A paint robot's wrist is turned from motors near the elbow. This part carries the first wrist axis's torque along the aluminium forearm, round another shaft.

- Datum: the rear face of the root ball bearing, z toward the wrist.
- Bearing: bore 70 mm, z = 0 to 16. A pressed seal sleeve, also 70 mm in bore, follows to z = 28. Both go on from the rear.
- Driving gear: bore 70.03 mm, z = -54.5 to 0, bonded on. A set screw in it has a 3.5 mm dog point at z = -48.
- Wrist hub: internal involute spline, module 0.5, for a 70 mm journal, z = 1,075 to 1,105. The wrist must slide off forward.
- Inside turns a shaft of 51 mm; outside, 84 mm is clear.
- Torque: 47 N m rated, 110 N m peak, reversing.
- The forearm may warm by 40 °C.
- 300 a year.

The part must be hollow, long and stiff in twist, which drawn steel tube is as it comes. I take S355, 71 mm outside and 65 mm inside, 1,159 mm long. The inner shaft has 7 mm of room all round.

Only the ends are machined. The rear is ground to 70 mm for gear, bearing and sleeve, up to a shoulder at z = 28. The front has the hobbed spline, with a groove behind it in which the hob runs out. That groove is the weakest section, with 1.25 mm of wall, yet 110 N m puts only 13 MPa of shear on it. Over the whole length the peak twists the tube by about 0.12°.

Aluminium grows some 11 millionths per degree more than steel: 0.5 mm over 1.1 m at 40 °C. So the tube is located at the root bearing alone and slides in the hub's spline, which also lets the wrist come off. A reamed 3.5 mm hole takes the set screw's point.

The part in FreeCAD (millimetres):

```python
"""Roll tube. z runs toward the wrist, as in the brief, but the brief's z = 0, the root bearing's rear face, is at z = 175 here."""

import FreeCAD as App
import Part
from FreeCAD import Vector
from math import cos, degrees, pi, radians, sin, sqrt, tan


def polar(r, angle):
    return r * cos(radians(angle)), r * sin(radians(angle))


dog_d = 3.5
root_bearing = (70, 100, 16)
root_bearing_at = 175
root_sleeve = (70, 75, 12)
root_seal_at = root_bearing_at + root_bearing[2]
roll_tube = (root_bearing[0], 121, root_seal_at + root_sleeve[2], 1238, 1280, 127, 3)
spline_module = 0.5
spline_play = 0.03
relief_depth = 2.5 * spline_module
tube_relief = 10


def spline_teeth(d):
    return round(d / spline_module) - 2


def spline(d):
    """A fine involute spline on a journal of diameter d, which centres on its flanks: round the shaft's teeth. Straight flanks."""
    r, teeth, half = d / 2 - spline_module, spline_teeth(d), pi * spline_module / 4 - spline_play / 2
    root, tip = -1.25 * spline_module, 1.25 * spline_module
    return [polar(r + h, 360 * k / teeth + way * degrees((half - h * tan(radians(20))) / r)) for k in range(teeth) for h, way in ((root, -1), (tip, -1), (tip, 1), (root, 1))]


def spline_gaps(d, z0, z1):
    points = [Vector(x, y, z0) for x, y in spline(d)]
    teeth = Part.Face(Part.makePolygon([*points, points[0]])).extrude(Vector(0, 0, z1 - z0))
    return Part.makeCylinder(d / 2 + 1, z1 - z0, Vector(0, 0, z0)).cut(teeth)


def drive_tube(tube):
    """Drawn tube, 1 mm over its ground journals. Its splined front end slides in the wrist; its gear is bonded on, and clocked and locked by the dog point of a set screw."""
    d, rear, rear_shoulder, front_shoulder, front, station, wall = tube
    r, bore = d / 2, d / 2 + 0.5 - wall
    relief_end = front_shoulder + tube_relief
    bottom = r - relief_depth
    middle = relief_depth / sqrt(2)

    # The half section, with a round-cornered relief behind the spline
    outline = Part.makePolygon([Vector(x, 0, z) for x, z in (
        (r, relief_end), (r, front), (bore, front), (bore, rear), (r, rear), (r, rear_shoulder),
        (r + 0.5, rear_shoulder), (r + 0.5, front_shoulder), (r, front_shoulder))])
    z0, z1 = front_shoulder + relief_depth, relief_end - relief_depth
    relief = [
        Part.Arc(Vector(r, 0, front_shoulder), Vector(r - middle, 0, z0 - middle), Vector(bottom, 0, z0)).toShape(),
        Part.LineSegment(Vector(bottom, 0, z0), Vector(bottom, 0, z1)).toShape(),
        Part.Arc(Vector(bottom, 0, z1), Vector(r - middle, 0, z1 + middle), Vector(r, 0, relief_end)).toShape(),
    ]
    section = Part.Face(Part.Wire([*outline.Edges, *relief]))
    part = section.revolve(Vector(0, 0, 0), Vector(0, 0, 1), 360)

    part = part.cut(spline_gaps(d, front_shoulder + tube_relief / 2, front))
    return part.cut(Part.makeCylinder(dog_d / 2, wall, Vector(r - wall, 0, station), Vector(1, 0, 0)))


result = drive_tube(roll_tube)
Part.show(result)
```
